In a wafer pod opener's door, two keys 258 mm apart turn together by 90° when a cylinder moves 40 mm; one link drives the right key's crank above its axis, another couples both cranks below, and the same piece is to serve both keys, 600 a year. At both ends of the stroke the links' 4 mm pins lie 20 mm above or below the key's axis, and 20 mm to either side of it. Measured back from the door's face, the key's 8 mm journal leaves its bearing at 24.5 mm and ends at 31.5 mm with a 3 mm cross hole at 28.5 mm, the links fill 21.3 to 25.3 mm, and a cover lies at 33 mm; in a jam the cylinder pushes with 294 N.

A 40 mm stroke that turns the key from 45° on one side to 45° on the other needs a radius of 20 / sin 45° = 28.3 mm. The crank has a pin hole at that radius on both arms, so one piece fits either key.

In a jam, one key takes 294 × 0.0283 = 8.3 N m. The weakest section is at the hub, where the 8 mm bore and the cross hole leave four strips of 3 × 1.5 mm: 8,300 / 80 mm³ = 104 MPa. Aged 17-4PH bar has a wide margin there, and it keeps its grip on pressed pins.

The plate is 6 mm thick and 14 mm wide. It clears the cover by 1.5 mm and the links by 0.2 mm. A boss 1 mm high and 10.5 mm across touches only the bearing's inner ring.

Outline, hub and all three reamed holes are milled from one side, which keeps the holes parallel.

The model, in FreeCAD:

```python
"""Key crank, drawn upright, as it stands at mid-stroke.

The key's axis is x = z = 0; y runs to the back from the plate's front face, 25.5 mm behind the door's face.
"""

import math
import FreeCAD as App
import Part
from FreeCAD import Vector

RIGHT = Vector(1, 0, 0)
BACK = Vector(0, 1, 0)
FRONT = Vector(0, -1, 0)
ORIGIN, SIDES = Vector(0, 0, 0), (-1, 1)
LATCH_STROKE = 40
DOWEL_SLIP = 0.02
BEARING_698 = (8, 19, 6)
PRESS = 0.02
KEY_HOLE = 10.5
KEY_BEARINGS_Y = (9.5, 18.5)
KEY_BLOCK_BACK = KEY_BEARINGS_Y[1] + BEARING_698[2]
CRANK_Y, CRANK_T, CRANK_W, CRANK_R, CROSS_PIN = KEY_BLOCK_BACK + 1, 6, 14, LATCH_STROKE / 2 / math.sin(math.radians(45)), 3
LINK_W = 10
LINK_PIN = 4


def slot(w, h):
    """An upright slot in (x, z), w wide and h high overall."""
    r, z = w / 2, (h - w) / 2
    return Part.Face(Part.Wire([
        Part.LineSegment(Vector(r, 0, -z), Vector(r, 0, z)).toShape(),
        Part.Arc(Vector(r, 0, z), Vector(0, 0, z + r), Vector(-r, 0, z)).toShape(),
        Part.LineSegment(Vector(-r, 0, z), Vector(-r, 0, -z)).toShape(),
        Part.Arc(Vector(-r, 0, -z), Vector(0, 0, -z - r), Vector(r, 0, -z)).toShape(),
    ]))


boss = CRANK_Y - KEY_BLOCK_BACK
part = slot(CRANK_W, 2 * CRANK_R + LINK_W).extrude(BACK * CRANK_T)
part = part.fuse(Part.makeCylinder(KEY_HOLE / 2, boss, ORIGIN, FRONT))

holes = [Part.makeCylinder((BEARING_698[0] + DOWEL_SLIP) / 2, CRANK_T + boss, Vector(0, -boss, 0), BACK)]
holes += [Part.makeCylinder((LINK_PIN - PRESS) / 2, CRANK_T, Vector(0, 0, s * CRANK_R), BACK) for s in SIDES]
holes.append(Part.makeCylinder(CROSS_PIN / 2, CRANK_W, Vector(-CRANK_W / 2, CRANK_T / 2, 0), RIGHT))
for hole in holes:
    part = part.cut(hole)

result = part.removeSplitter()
Part.show(result)
```
